- Job: carries everything that holds fibre in a 1U panel, and forms its front. 4,000 a year.
- Datum, mm: middle of the front's lower edge; y back, z up.
- 24 duplex adapters in front: body 9.4 x 25.8, flange 9.4 x 34.7, M2 screws 30.7 apart.
- Slides at x ±185.5: M4 at y 35.6, 115.6, 195.6, z 19.55.
- Case: stop faces y 1.2, x ±196 to 215, z 1.8 to 32.8; captive M3 screws at x ±201, z 19.55, in 5.6 holes. Floor z -1; cover hem z 37.7, cover's side flanges from x ±212.4 outward; ears from x ±215; rear wall y 228.8, with gaps at x ±65 to ±170 that let the glands and cables through.
- Cable glands M20 at x ±150, z 19.55; M6 earth at x 115, both at the rear.
- Posts stand at x ±150, y 172, z 5.8, on M5 screws from below, heads 3.7.
- Trays: M3 studs x ±45, y 138.
- Loads, open: 100 N down, 250 N sideways at the front; 100 N per cable.

One folded tray keeps the front, floor and cable anchors in a single load path. I punch it from 1.2 mm DC01, make five bends and powder coat it.

The adapters stand upright at 15.5 mm pitch, which leaves 6.1 mm between them for fingers and 5.6 mm of steel between windows. Their M2 holes lie only 3 mm from the plate's edges, beside the bends, so they are drilled after folding.

The plate's ends reach past the sides to the stops. A tongue of each side, 22 mm tall, is TIG welded to the plate, so knob pulls and closing blows go into the side and not into the plate's bend alone.

Under each post the floor is embossed 4.6 mm. That hides the M5 head and its washer, 4.3 mm together, above the case floor, and stiffens the seat against the cable's pull. The slide screws run in tapped collars.

The part in CadQuery (millimetres):

```python
"""Drawer. Origin: the middle of the front plate's lower edge."""

import cadquery as cq

T, BEND_R = 1.2, 0.8
KNEE = T + BEND_R  # from a flange's outer face to where its bend starts
LAP = 10  # how far a flange's section runs on into the panel that carries it
COLLAR_H = {3: 1.1, 4: 1.3}  # height of a tapped collar by its thread
EARTH_NUT_HOLE = 8.7
DEPTH = 230
HEIGHT = 43.5
MID_Z = HEIGHT / 2
BOND_X = 115
DRAWER_Z = T + 1  # it hangs on its slides, clear of the floor
PLATE_X, PLATE_H, CORNER_R = 212, 36.8, 2
PLATE_FLANGE, PLATE_FLANGE_X = 7, 209.5  # the top flange passes between the cover's flanges
DRAWER_X, DRAWER_L, DRAWER_H, DRAWER_SIDE_Y, DRAWER_BACK_H = 185.5, 220, 30, 9, 36
TONGUE_Z = (3, 25)  # bottom and top of the tongue that ties each side to the front plate
GLAND_X, GLAND_HOLE = 150, 20.4  # M20 x 1.5 cable entries, EN 62444
PORTS, PORT_PITCH = 24, 15.5
WINDOW, ADAPTER_SCREWS = (9.9, 26.4), 30.7  # SC duplex cut-out with two M2 holes
SLIDE_L = 200
SLIDE_HOLES = (20, 100, 180)
SLIDE_Y = (DEPTH + T - SLIDE_L) / 2
SLIDE_SCREW_Y = [SLIDE_Y + y for y in SLIDE_HOLES]
KNOB_X = 201
RETAINER_HOLE = 5.6
TRAY_Y = 138
STUD_X = 45
POST_Y = 172
SEAT_D, SEAT_H, SEAT_HOLE = 14, 4.6, 5.5  # an emboss stiffens the floor and hides the screw's head
PORT_X = [(i - (PORTS - 1) / 2) * PORT_PITCH for i in range(PORTS)]


def folded(workplane, start, corner, height, length):
    """Bent sheet: flat from start to corner, then up to the given height."""
    return (
        workplane.moveTo(start, 0)
        .lineTo(corner - KNEE, 0)
        .tangentArcPoint((KNEE, KNEE))
        .lineTo(corner, height)
        .lineTo(corner - T, height)
        .lineTo(corner - T, KNEE)
        .tangentArcPoint((-BEND_R, -BEND_R))
        .lineTo(start, T)
        .close()
        .extrude(length)
    )


def block(x, y, z, corner):
    """A box by its sizes and its lowest corner."""
    return cq.Workplane("XY").box(x, y, z, centered=False).translate(corner)


mid, side_end = MID_Z - DRAWER_Z, DRAWER_L - KNEE

plate = (
    cq.Workplane("YZ")
    .moveTo(PLATE_FLANGE, PLATE_H)
    .lineTo(KNEE, PLATE_H)
    .tangentArcPoint((-KNEE, -KNEE))
    .lineTo(0, KNEE)
    .tangentArcPoint((KNEE, -KNEE))
    .lineTo(DRAWER_SIDE_Y, 0)
    .lineTo(DRAWER_SIDE_Y, T)
    .lineTo(KNEE, T)
    .tangentArcPoint((-BEND_R, BEND_R))
    .lineTo(T, PLATE_H - KNEE)
    .tangentArcPoint((BEND_R, BEND_R))
    .lineTo(PLATE_FLANGE, PLATE_H - T)
    .close()
    .extrude(PLATE_X)
    # the plate's ends stand free of the floor
    .cut(block(PLATE_X, DRAWER_SIDE_Y, KNEE, (DRAWER_X - KNEE, 0, 0)))
    .cut(block(PLATE_X, PLATE_FLANGE, KNEE, (PLATE_FLANGE_X, 0, PLATE_H - KNEE)))
    .edges("|Y and >X")
    .fillet(CORNER_R)
)

side = (
    folded(cq.Workplane("XZ", origin=(0, side_end, 0)), 0, DRAWER_X, DRAWER_H, side_end - DRAWER_SIDE_Y)
    .edges("|X and >Z")
    .fillet(CORNER_R)
)

# TIG welded to the plate from outside, it carries the knob and the inward stop
tongue = block(T, DRAWER_SIDE_Y - T, TONGUE_Z[1] - TONGUE_Z[0], (DRAWER_X - T, T, TONGUE_Z[0]))

back = folded(cq.Workplane("YZ"), DRAWER_L - LAP, DRAWER_L, DRAWER_BACK_H, DRAWER_X - KNEE)

drawer = plate.union(side).union(tongue).union(back)

# M4 collars for the slide
slide_screws = cq.Workplane("YZ", origin=(DRAWER_X, 0, 0)).pushPoints([(y, mid) for y in SLIDE_SCREW_Y])
drawer = drawer.union(slide_screws.circle((4 + T) / 2).extrude(-(T + COLLAR_H[4])))
drawer = drawer.cut(slide_screws.circle(4 / 2).extrude(-3 * T))

rear = cq.Workplane("XZ", origin=(0, DRAWER_L, 0))
drawer = drawer.cut(rear.center(GLAND_X, mid).circle(GLAND_HOLE / 2).extrude(T))

# the post's seat
seat = cq.Workplane(
    obj=cq.Solid.makeCone(SEAT_D / 2 + SEAT_H, SEAT_D / 2, SEAT_H, cq.Vector(GLAND_X, POST_Y, 0))
)
drawer = drawer.union(seat.translate((0, 0, T))).cut(seat)
drawer = drawer.cut(cq.Workplane("XY", origin=(GLAND_X, POST_Y, SEAT_H)).circle(SEAT_HOLE / 2).extrude(T))

drawer = drawer.cut(cq.Workplane("XY", origin=(STUD_X, TRAY_Y, 0)).circle(3 / 2).extrude(T))

ports = [(x, PLATE_H / 2) for x in PORT_X if x > 0]
adapter_screws = [(x, z + s * ADAPTER_SCREWS / 2) for x, z in ports for s in (-1, 1)]
drawer = (
    drawer.cut(cq.Workplane("XZ").pushPoints(ports).rect(*WINDOW).extrude(-T))
    .cut(cq.Workplane("XZ").pushPoints(adapter_screws).circle(2 / 2).extrude(-T))
    .cut(cq.Workplane("XZ").center(KNOB_X, mid).circle(RETAINER_HOLE / 2).extrude(-T))
)

drawer = drawer.mirror("YZ", union=True)
drawer = drawer.cut(
    cq.Workplane("XZ", origin=(BOND_X, DRAWER_L, mid)).circle(EARTH_NUT_HOLE / 2).extrude(T)
)

result = drawer
```
